Inside the cheek of a robot's wrist, a pair of equal spur gears passes the last axis's drive across 72 mm through an idler midway between them; design that gear, 4,000 a year. The idler has 24 teeth of module 1.5 at 20°. Measured from the bearing housing's top face, which is level with the bearing, the idler's teeth run from 2 to 15 mm, the cover is at 19.6 mm, and the 10.012 mm shaft ends at 14 mm with a 3 × 3 × 10 key centred at 7 mm, rising 1.2 mm. The bearing is 12 × 24 × 6, screw heads on the housing come within 22.6 mm of the axis, and the gear takes 11 N m at peak, reversing, in grease.

Equal speeds at 36 mm centres give 24 teeth, the same as the idler, and a tip diameter of 39 mm. That stays 3 mm clear of the screw heads.

The teeth are 12 mm wide, from 2 to 14 mm. At peak they carry 11/0.018 = 610 N, and by Lewis that is 610/(12 × 1.5 × 0.34), about 100 MPa at the root. Case-hardened 16MnCr5 takes this in both directions and resists wear.

A boss 16 mm across and 2 mm high rests on the bearing's inner ring. It holds the teeth off the fixed housing and is too small to touch the outer ring.

The gear is turned, hobbed, broached for the key and hardened, then ground on the flanks and in the bore. The bore is a firm press fit, 0.024 mm tight on the shaft, and takes some 10 kN to press home; the shaft is backed at its far end meanwhile, as that force would dent the bearing's races. Nearly 10 mm of steel lie between keyway and tooth roots; the boss keeps 1.6 mm over the keyway.

The part in FreeCAD (millimetres):

```python
"""Cheek gear, drawn about z: the bearing housing's top face is at z = 68, and the cover lies above."""

from math import acos, cos, degrees, pi, radians, sin, tan

import FreeCAD as App
import Part
from FreeCAD import Vector

Z = Vector(0, 0, 1)

BACKLASH = 0.02  # off each spur tooth, in modules; the flanks are ground after hardening
PRESS = 0.012
KEY_RISE = {3: 1.2, 5: 2, 6: 2.5, 8: 3, 10: 3}  # above the shaft, DIN 6885
KEY_ROOF = 0.2
KEY = 3

module, teeth = 1.5, 24
start, shoulder, end = 68, 70, 82
hub, outside, bore = 16, 39, 10 - PRESS
edge = 0.3


def polar(radius, angle):
    return Vector(radius * cos(radians(angle)), radius * sin(radians(angle)), 0)


def keyway_top(bore, key):
    return bore / 2 + KEY_RISE[key] + KEY_ROOF


def half_tooth(module, teeth, radius, play):
    """Half the angle that an involute tooth of 20 degrees spans at a radius."""
    base = module * teeth / 2 * cos(radians(20))
    roll = acos(min(base / radius, 1))
    return degrees((pi / 2 - play / module) / teeth + tan(radians(20)) - radians(20) - tan(roll) + roll)


def arc(a, b, c):
    return Part.Arc(a, b, c).toShape()


def tangent_arc(a, b, tangent):
    """The arc from a to b that leaves a along the unit vector tangent."""
    chord = b - a
    bisector = tangent + chord * (1 / chord.Length)
    return arc(a, a + bisector * (chord.Length / bisector.dot(bisector)), b)


def toothed(m, n, play):
    """The outline of n teeth of module m."""
    root, tip = m * (n / 2 - 1.25), m * (n / 2 + 1)
    radii = [root + 0.3 * m + (tip - root - 0.3 * m) * k / 5 for k in range(6)]
    flank = [polar(r, -half_tooth(m, n, r, play)) for r in radii]
    foot = half_tooth(m, n, radii[0], play) + degrees(0.25 * m / root)

    curve = Part.BSplineCurve()
    curve.interpolate(flank)
    side = curve.toShape()
    fillet = tangent_arc(flank[0], polar(root, -foot), side.tangentAt(side.FirstParameter) * -1)
    far_side, far_fillet = [e.mirror(Vector(0, 0, 0), Vector(0, 1, 0)) for e in (side, fillet)]
    crest = arc(flank[-1], Vector(tip, 0, 0), Vector(flank[-1].x, -flank[-1].y, 0))
    gap = arc(polar(root, foot), polar(root, 180 / n), polar(root, 360 / n - foot))

    # Anticlockwise, each edge starts where the last one ends
    tooth = [fillet, side, crest, far_side, far_fillet, gap]
    edges = [e.rotated(Vector(0, 0, 0), Z, 360 * k / n) for k in range(n) for e in tooth]
    return Part.Face(Part.Wire(edges))


# The blank stands 0.7 proud of the tooth tips, with its end chamfers carried on outwards
over = 1
contour = [
    (hub / 2 - edge, start),
    (hub / 2, start + edge),
    (hub / 2, shoulder),
    (outside / 2 - edge, shoulder),
    (outside / 2 - edge + over, shoulder + over),
    (outside / 2 - edge + over, end - over),
    (outside / 2 - edge, end),
    (bore / 2 + edge, end),
    (bore / 2, end - edge),
    (bore / 2, start + edge),
    (bore / 2 + edge, start),
]
profile = Part.makePolygon([Vector(r, 0, z) for r, z in contour + contour[:1]])
blank = Part.Face(profile).revolve(Vector(0, 0, 0), Z, 360)
blank = blank.rotated(Vector(0, 0, 0), Z, 180 / teeth)  # its seam falls in a tooth gap

rim = toothed(module, teeth, BACKLASH * module)
rim.translate(Vector(0, 0, start - 1))
gear = blank.common(rim.extrude(Vector(0, 0, end - start + 2)))

keyway = Part.makeBox(keyway_top(bore, KEY), KEY, end - start + 2, Vector(0, -KEY / 2, start - 1))

result = gear.cut(keyway)
Part.show(result)
```
